Datum: centre and lower edge of the visible face; sizes in mm.
- Job: front half of a shielded RJ45 coupler's body; carries the shield current and holds the coupler in a panel.
- Plug 11.68 x 6.6: port 11.9 x 6.8 at its stop, 8.5 deep, floor 3.85 up; tab slots 6.3 and 4.06 wide, catches 2.4 deep.
- Shield spring in the port: 0.15 thick, flat on the back wall 12 deep; side leaves 5.05 to 8.75 up, 13.1 over their tips; two tabs 0.5 wide at x -5.5 and +5.5, 8.5 to 8.65 up, pass through the wall and are folded down behind it.
- Panel: 1.5 sheet, 8.5 behind the 14.5 x 16 face; opening 14.7 x 19.3.
- Rear half: meets at 16 deep; square dowel 1.65 over corners at x -5.1, hole 1.6 at x +5.1, both 5.1 up; side lugs 0.55 proud, 2.6 wide, 8 up, catching at 28.5 deep.
- Inside: insulated board module, 13.05 wide and 12.1 to 15.35 up at the joint, tapering 0.5 degrees a side toward its front end, 1.1 deep; comb 8.7 wide hangs to 7.05.
- On the roof: a latch pushes forward at the joint with 20 N; its 4.5 wide spring lies flat there.
- Cord pull 50 N; 300,000 a year.

The body must be conductive, thin-walled and cheap at 300,000 a year, so it is a hot-chamber zinc casting, plated with copper and nickel.

The port is cored from the face. The module's pocket and the room behind the plug's catches are cored from the joint, since neither can be reached through the mouth. Draft of 0.5 degrees takes the port from 12.1 x 7.0 to 11.95 x 6.85 at the stop.

A fixed hook 1.6 deep catches the panel's front. Side shoulders, 17 over all, meet its back at 10.2, which leaves the sheet 0.2 of play. A deck 0.4 above the roof gives the latch a face to push on, with a 5.3 wide recess for its spring.

Two tabs, 0.8 thick, reach back over the lugs. They spring out by 0.34 at 12.5 from the root: 1.5 × 0.8 × 0.34 / 12.5² = 0.26% strain, once. Their windows have 0.2 of play, so the pressed dowels set the joint.

CAD program (build123d, mm):

```python
"""Front housing."""

from math import radians, tan
from build123d import *

FACE_W, FACE_H = 14.5, 16  # keystone face
LENGTH = 32
SEAM = LENGTH / 2
DRAFT = 0.5
SLOPE = tan(radians(DRAFT))
EDGE_R, FACE_R, LEAD_IN = 0.3, 0.15, 0.2
WALL = 1
PLAY = 0.1
LABEL_W, LABEL_H, LABEL_Z = 8.7, 3, 13.35
BADGE_W, BADGE_H, BADGE_X, BADGE_Z = 3, 2.4, -5.2, 1.7
LABEL_DEPTH = 0.25
NOTCH_X, NOTCH_Z = 5.95, (12.65, 15.3)
PORT_W, PORT_Z = 12.1, (3.85, 10.85)
KEY_W, KEY_Z = 6.3, 2.25
KEY_TIP_W, KEY_TIP_Z = 4.06, 0.8
CATCH_Y, STOP_Y, STOP_H = 2.4, 8.5, 0.5
TOP_STOP_X, TOP_STOP_Z = 5.2, 9.9  # for the plug's upper corners
GROOVE_X, GROOVE_Z = 6.55, (4.8, 9.1)
BACK_Y, BACK_T = 12, 1.3  # the port's back wall
RIM_W, RIM_Z, RIM_H, RIM_BEVEL = 10.25, 6.15, 0.5, 25
TAB_HOLE_X, TAB_HOLE_Z = (5.15, 5.9), (8.5, 9.25)  # for the shield spring's tabs
POCKET_W, POCKET_Z = 13.25, (12.1, 15.45)
BAY_W, BAY_Z = 10.4, 9.5  # keeps the metal 1.2 from the outer contacts
COMB_SLOT_W, COMB_SLOT_Z = 9.1, 6.8
CHANNEL_W, CHANNEL_Z = 6.55, (0.7, 4.7)
HOLLOW_W, CORE_R = 12.4, 0.5
CORING_X, CORING_TOP, CORING_Y = 4.1, 2.95, 5
PANEL_Y = (8.5, 10.2)  # catches and shoulders
HOOK_W, HOOK_H, HOOK_BASE_W, HOOK_BASE_H = 11.9, 1.6, 12.8, 1.4
HOOK_RAMP, HOOK_LAND = 2, 1
SHOULDER_X, SHOULDER_LEN, SHOULDER_Z = 8.5, 2.6, (0, 3.3)
VEE_Y, VEE_FLAT = 15.2, 0.6
DECK_W, DECK_H, DECK_Y = 13.1, 0.4, 6.2
RECESS_W, RECESS_Y = 5.3, 12.7
FLOOR_SLOT_W, FLOOR_SLOT_Y = 3.8, 11.2
SNAP_X, SNAP_T, SNAP_H, SNAP_END = 7.35, 0.8, 5.6, 30.2
LUG_Y = 28.5
LUG_LEN = 2.4
LUG_W = 2.6
LUG_PLAY = 0.15
CATCH_PLAY = 0.2  # before plating
DOWEL_AT, BOSS = (5.1, 5.1), 2.9
DOWEL_CORNERS, DOWEL_LEN, DOWEL_HOLE, DOWEL_DEPTH = 1.65, 2.2, 1.6, 3  # plating makes the corners 0.06 tighter
FOLD_R = 0.45
ROOF = FACE_H + SEAM * SLOPE
BELLY = -PANEL_Y[0] * SLOPE
SIDES = (-1, 1)


def across(y):
    """Sketch plane square to the ports, with x and z as its axes; it looks toward the face."""
    return Plane.XZ.offset(-y)


def span(u, v):
    """Corners of the rectangle between two pairs of limits."""
    (u0, u1), (v0, v1) = sorted(u), sorted(v)
    return (u0, v0), (u1, v0), (u1, v1), (u0, v1)


def centred(width):
    return -width / 2, width / 2


def sided(side, limits):
    return [side * limit for limit in limits]


def port_room():
    """The port with its keyway, stops, spring grooves and tab holes."""
    with BuildPart(mode=Mode.PRIVATE) as room:
        with BuildSketch(across(0)):
            Polygon(*span(centred(PORT_W), PORT_Z), align=None)
        extrude(amount=-STOP_Y, taper=DRAFT)
        with BuildSketch(across(0)):
            Polygon(*span(centred(PORT_W), (PORT_Z[0] + STOP_H, PORT_Z[1])), align=None)
            Polygon(*span((-GROOVE_X, GROOVE_X), GROOVE_Z), align=None)
        extrude(amount=-BACK_Y, taper=DRAFT)
        with BuildSketch(across(0)):
            Polygon(*span(centred(KEY_W), (KEY_Z, CHANNEL_Z[1])), align=None)
            Polygon(*span(centred(KEY_TIP_W), (KEY_TIP_Z, KEY_Z)), align=None)
        extrude(amount=-CATCH_Y)
        with BuildSketch(across(BACK_Y)):
            for side in SIDES:
                Polygon(*span(sided(side, TAB_HOLE_X), TAB_HOLE_Z), align=None)
        extrude(amount=-BACK_T)
        with BuildSketch(across(BACK_Y)):  # rim round the comb
            Polygon(*span(centred(RIM_W), (RIM_Z, FACE_H)), align=None)
        extrude(amount=RIM_H, taper=RIM_BEVEL, mode=Mode.SUBTRACT)
        with BuildSketch(across(BACK_Y)):  # upper stops
            for side in SIDES:
                Polygon(*span(sided(side, (TOP_STOP_X, GROOVE_X)), (TOP_STOP_Z, FACE_H)), align=None)
        extrude(amount=BACK_Y - STOP_Y, taper=DRAFT, mode=Mode.SUBTRACT)
    return room.part


def socket_half():
    """What both housings share: the body, one port, and the rooms behind it."""
    with BuildPart(mode=Mode.PRIVATE) as half:
        with BuildSketch(Plane.YZ):
            Polygon((0, 0), (PANEL_Y[0], BELLY), (SEAM, 0), (SEAM, ROOF), (0, FACE_H), align=None)
        extrude(amount=FACE_W / 2, both=True)
        fillet([e for e in half.edges() if abs(e.tangent_at().Y) > 0.9], EDGE_R)
        fillet(half.faces().sort_by(Axis.Y)[0].edges(), FACE_R)
        add(port_room(), mode=Mode.SUBTRACT)
        chamfer(half.faces().sort_by(Axis.Y)[0].inner_wires()[0].edges(), LEAD_IN)

        with BuildSketch(across(SEAM)):  # pocket for carrier and board
            Polygon(*span(centred(POCKET_W), POCKET_Z), align=None)
            Polygon(*span(centred(BAY_W), (BAY_Z, POCKET_Z[0])), align=None)
            Polygon(*span(centred(COMB_SLOT_W), (COMB_SLOT_Z, BAY_Z)), align=None)
        extrude(amount=SEAM - WALL, taper=DRAFT, mode=Mode.SUBTRACT)
        with BuildSketch(across(SEAM)):  # channel for the plug's tab; it ends on the catches
            Polygon(*span(centred(CHANNEL_W), CHANNEL_Z), align=None)
        extrude(amount=SEAM - CATCH_Y, taper=DRAFT, mode=Mode.SUBTRACT)
        with BuildSketch(across(SEAM)) as hollow:  # behind the back wall, round the dowels' bosses
            Polygon(*span(centred(HOLLOW_W), (CHANNEL_Z[0], PORT_Z[1])), align=None)
            with Locations(*[(side * DOWEL_AT[0], DOWEL_AT[1]) for side in SIDES]):
                Rectangle(BOSS, BOSS, mode=Mode.SUBTRACT)
            fillet(hollow.vertices(), CORE_R)
        extrude(amount=SEAM - BACK_Y - BACK_T, taper=DRAFT, mode=Mode.SUBTRACT)
        anvils = half.edges().filter_by(Axis.X).filter_by(lambda edge: abs(edge.center().Z - TAB_HOLE_Z[0]) < PLAY)
        fillet(anvils, FOLD_R)  # the shield spring's tabs are folded over these
        with BuildSketch(across(SEAM)) as corings:  # in the heavy lower corners
            for side in SIDES:
                Polygon(*span(sided(side, (CORING_X, HOLLOW_W / 2)), (CHANNEL_Z[0], CORING_TOP)), align=None)
            fillet(corings.vertices(), CORE_R)
        extrude(amount=SEAM - CORING_Y, taper=DRAFT, mode=Mode.SUBTRACT)

        with BuildSketch(across(SEAM)):  # hole for the other housing's dowel
            with Locations((-DOWEL_AT[0], DOWEL_AT[1])):
                Circle(DOWEL_HOLE / 2)
        extrude(amount=DOWEL_DEPTH, taper=DRAFT, mode=Mode.SUBTRACT)
        chamfer(half.edges(Select.LAST).filter_by(GeomType.CIRCLE).sort_by(Axis.Y)[-1], PLAY)
        with BuildSketch(across(SEAM)):  # square dowel, whose corners are crushed like a knurl
            with Locations(DOWEL_AT):
                RegularPolygon(DOWEL_CORNERS / 2, 4, rotation=45)
        extrude(amount=-DOWEL_LEN, taper=DRAFT)
        chamfer(half.faces().sort_by(Axis.Y)[-1].edges(), LEAD_IN)
    return half.part


catch, stop = PANEL_Y
middle = FACE_H / 2
with BuildPart() as housing:
    add(socket_half())
    with BuildSketch(across(0)):  # sunk fields for the legend and the maker's mark
        with Locations((0, LABEL_Z)):
            RectangleRounded(LABEL_W, LABEL_H, EDGE_R)
        with Locations((BADGE_X, BADGE_Z)):
            RectangleRounded(BADGE_W, BADGE_H, EDGE_R)
    extrude(amount=-LABEL_DEPTH, mode=Mode.SUBTRACT)
    with BuildSketch(across(0)):  # corner notches, which open into the pocket
        for side in SIDES:
            Polygon(*span(sided(side, (NOTCH_X, SHOULDER_X)), NOTCH_Z), align=None)
    extrude(amount=-WALL, taper=DRAFT, mode=Mode.SUBTRACT)

    with BuildSketch(across(SEAM)):  # deck
        Polygon(*span(centred(DECK_W), (ROOF - DECK_H, ROOF + DECK_H)), align=None)
    extrude(amount=SEAM - DECK_Y, taper=DRAFT)
    with BuildSketch(across(SEAM)):  # recess for the latch spring
        Polygon(*span(centred(RECESS_W), (ROOF, ROOF + WALL)), align=None)
    extrude(amount=SEAM - RECESS_Y, taper=DRAFT, mode=Mode.SUBTRACT)
    with BuildSketch(across(SEAM)):  # slot in the floor
        Polygon(*span(centred(FLOOR_SLOT_W), (-WALL, KEY_Z)), align=None)
    extrude(amount=SEAM - FLOOR_SLOT_Y, taper=DRAFT, mode=Mode.SUBTRACT)

    for width, height in (HOOK_BASE_W, HOOK_BASE_H), (HOOK_W, HOOK_H):  # fixed hook, stepped at its ends
        with BuildSketch(Plane.YZ):
            Polygon((catch - HOOK_LAND - HOOK_RAMP, 0), (catch - HOOK_LAND, -height), (catch, -height), (catch, 0), align=None)
        extrude(amount=width / 2, both=True)

    for side in SIDES:
        with BuildSketch(Plane.YZ.offset(side * (FACE_W / 2 - EDGE_R))):  # shoulder
            lower = [(VEE_Y, middle - VEE_FLAT / 2), (stop, SHOULDER_Z[1]), (stop, SHOULDER_Z[0]),
                     (stop + SHOULDER_LEN, SHOULDER_Z[0]), (SEAM, SHOULDER_Z[1])]
            Polygon(*lower, *[(y, FACE_H - z) for y, z in reversed(lower)], align=None)
        extrude(amount=side * (SHOULDER_X - FACE_W / 2 + EDGE_R))
        outermost = housing.edges().filter_by(Axis.Y).group_by(lambda edge: side * edge.center().X)[-1]
        fillet(outermost, EDGE_R)
        with BuildSketch(Plane.XY.offset(middle)):  # snap tab
            outer = SNAP_X + SNAP_T
            plan = [(SNAP_X, SEAM), (outer, SEAM), (outer, SNAP_END), (SNAP_X + (SNAP_END - SEAM) * SLOPE, SNAP_END)]
            Polygon(*[(side * x, y) for x, y in plan[::side]], align=None)
        extrude(amount=SNAP_H / 2, both=True)
        with BuildSketch(Plane.YZ.offset(side * SNAP_X)):
            with Locations((LUG_Y + CATCH_PLAY, middle)):
                Rectangle(LUG_LEN + 2 * LUG_PLAY, LUG_W + 2 * LUG_PLAY, align=(Align.MAX, Align.CENTER))
        extrude(amount=side * SNAP_T, mode=Mode.SUBTRACT)

result = housing.part
```
